Behind this cover are the screws that hold a robot mower's rear wheel; it keeps mud out of them and comes off when the wheel does. It fits a round recess in the plastic wheel, 46 mm across and 4.5 mm deep, whose floor is the datum. Four lips in the recess's wall, each 7.4 mm wide, stand in by 0.6 mm from a height of 2.7 mm. Under the cover, four screw heads reach out to a radius of 20.3 mm and up to 4.7 mm. The wheel's rim stands 25.5 mm above the datum, and the cover should stay below it, safe from kerbs. It turns with the wheel and carries no load except knocks and a water jet. Make 6,000 a year.

Nothing but its own snap holds this cap, so I choose PP, which bends repeatedly without cracking, and injection moulding.

The foot of the skirt carries a bead 45.8 mm across, its crest 2.1 mm above the recess's floor. The lips leave 44.8 mm, so each catches the bead by 0.5 mm. The skirt only has to yield at four places. The mould parts at the bead's crest, so the undercut needs no slide.

Without a tab the cap can't be pried out again: the bead leaves a blade only 0.1 mm to the recess's wall, and the skirt above it is smooth. So midway between two lips a tab, 8 mm wide and 2.5 mm thick to take the blade's force, reaches out to a radius of 25 mm. Its underside is 6 mm above the recess's floor, which leaves 1.5 mm to the wheel. A screwdriver has to slope in over the wheel's rim at about 15°; with a gap of 1 mm, a blade 0.8 mm thick would get only 0.6 mm under the tab. Under the tab the skirt is as wide as the bead and widens slightly upward. There the mould's parting line steps up to the tab's underside, so it still needs no slide. The cap must go in with the tab between two lips, as this wider part would jam on one.

The skirt's inside is at a radius of about 20.6 mm, which just clears the screw heads, and its wall is about 1.7 mm thick. The top is 2 mm thick and slightly domed, so that it doesn't look hollow if it warps; water runs off anyway, as it stands upright on the wheel. It rises 10.5 mm above the recess's floor, 15 mm below the rim. The cap keeps mud out but isn't watertight; the screws it covers must stand water.

The part in CadQuery (millimetres):

```python
"""Hub cap. z points out of the wheel from its middle plane; the recess's floor, the datum, is at z = 7.5."""

import cadquery as cq

SNAP_CREST, SNAP_HEIGHT = 2.1, 2.7
REAR_HALF_TRACK = 206
HUB_FACE = 210
HUB_CAP_R, HUB_CAP_TOP, WEB_Z, WEB_T = 23, 18, HUB_FACE - REAR_HALF_TRACK, 3.5
TAB_R, TAB_Z, TAB_T = 25, 6, 2.5  # the pry tab's reach, its underside above the datum, its thickness


def section(profile):
    """The solid that a profile of (radius, z) revolves into."""
    return cq.Workplane("XZ").polyline(profile).close().revolve(360, (0, 0, 0), (0, 1, 0))


def snap_bead(r, floor):
    """The foot of a cap's skirt, from the outside in, for a recess of radius r with lips, whose floor is at z = floor."""
    return [(r - 0.7, floor + SNAP_HEIGHT), (r - 0.1, floor + SNAP_CREST), (r - 0.11, floor + 0.9), (r - 0.9, floor), (r - 2.3, floor)]


web = WEB_Z + WEB_T
cap = section([(0, HUB_CAP_TOP), (HUB_CAP_R - 0.8, HUB_CAP_TOP - 0.6), *snap_bead(HUB_CAP_R, web), (HUB_CAP_R - 2.5, HUB_CAP_TOP - 2.6), (0, HUB_CAP_TOP - 2)])
cap = cap.edges(cq.selectors.NearestToPointSelector((0, 0, HUB_CAP_TOP - 0.6))).fillet(3)
cap = cap.edges(cq.selectors.NearestToPointSelector((0, 0, HUB_CAP_TOP - 2.6))).fillet(1)

# The pry tab, midway between two lips; the skirt under it is as wide as the bead, so that the mould needs no slide
root, tab = HUB_CAP_R - 1.5, web + TAB_Z
ring = section([(root, web + 1.5), (HUB_CAP_R - 0.1, web + SNAP_CREST), (HUB_CAP_R - 0.03, tab), (TAB_R, tab), (TAB_R, tab + TAB_T), (root, tab + TAB_T)])
sides = cq.Workplane("YZ").polyline([(-4.2, web), (4.2, web), (3.9, HUB_CAP_TOP), (-3.9, HUB_CAP_TOP)]).close().extrude(-30)

result = cap.union(ring.intersect(sides).rotate((0, 0, 0), (0, 0, 1), 45))
```
